This straight member links the handle of a track trolley's push rod to the telescopic part below it, and has to survive being dropped on ballast; 40 a year, outdoors. Measured from its lower end, a ferrule bored 16.2 mm surrounds it up to 42 mm, and the handle's socket, bored 16.4 mm, from 217 to 247 mm, each held by a 3 mm cross pin, at 15 and 232 mm, both parallel to the rod's level hinge axis. The operator pushes with 30 N along it and may lean 100 N across it at the handle's centre, 260 mm up.

The two sockets settle the outside at 16 mm and the length at 247 mm. Wall and alloy are left to choose.

Leaning is the larger load. At the ferrule's mouth it gives 100 × 218 = 21,800 N mm. A 2 mm wall has a section modulus of 275 mm³, so the stress is 79 MPa. A softer aluminium would carry that too. 7075-T6, with a yield of about 500 MPa, is chosen for the ballast: a dent or a slight bend would spoil the handle's fit, and a hard alloy resists both. It corrodes more readily than the softer ones, though, and left bare it would pit outdoors, most of all round the steel pins. So the tube is anodised after drilling, 15 µm thick and sealed. That adds under 0.02 mm to its diameter, and the sockets leave 0.2 and 0.4 mm.

Drawn tube comes straight and to size, so it is only sawn and cross-drilled in a jig before it is anodised. The jig matters because both pins must lie in one plane, or the handle would sit twisted.

The pin holes leave the tube at the sides, level with its axis. Leaning bends it up and down, so the holes lie where the bending stress is lowest.

The part in FreeCAD (millimetres):

```python
"""Upper rod tube."""

import FreeCAD as App
import Part
from FreeCAD import Vector

ROD_D = 16
ROD_T = 2
SLEEVE_AT = (300, 540)
COLLAR_D = 29
FERRULE_IN = 30
ROD_L = 770
GRIP_D = 26
GRIP_IN = 30
FAR = Vector(0, 1, 0)


def sleeve(d, bore, length):
    return Part.makeCylinder(d / 2, length).cut(Part.makeCylinder(bore / 2, length))


def cross_hole(z, d=3):
    """Right through a round piece, along y."""
    return Part.makeCylinder(d / 2, 2 * COLLAR_D, Vector(0, -COLLAR_D, z), FAR)


UPPER_TUBE = (SLEEVE_AT[1] - FERRULE_IN, ROD_L - GRIP_D / 2)
ROD_PINS = {"ferrule": SLEEVE_AT[1] - FERRULE_IN / 2, "grip": UPPER_TUBE[1] - GRIP_IN / 2}


def rod_tube(d, wall, ends, *pins):
    tube = sleeve(d, d - 2 * wall, ends[1] - ends[0])
    for pin in pins:
        tube = tube.cut(cross_hole(ROD_PINS[pin] - ends[0]))
    return tube


result = rod_tube(ROD_D, ROD_T, UPPER_TUBE, 'ferrule', 'grip')
Part.show(result)
```
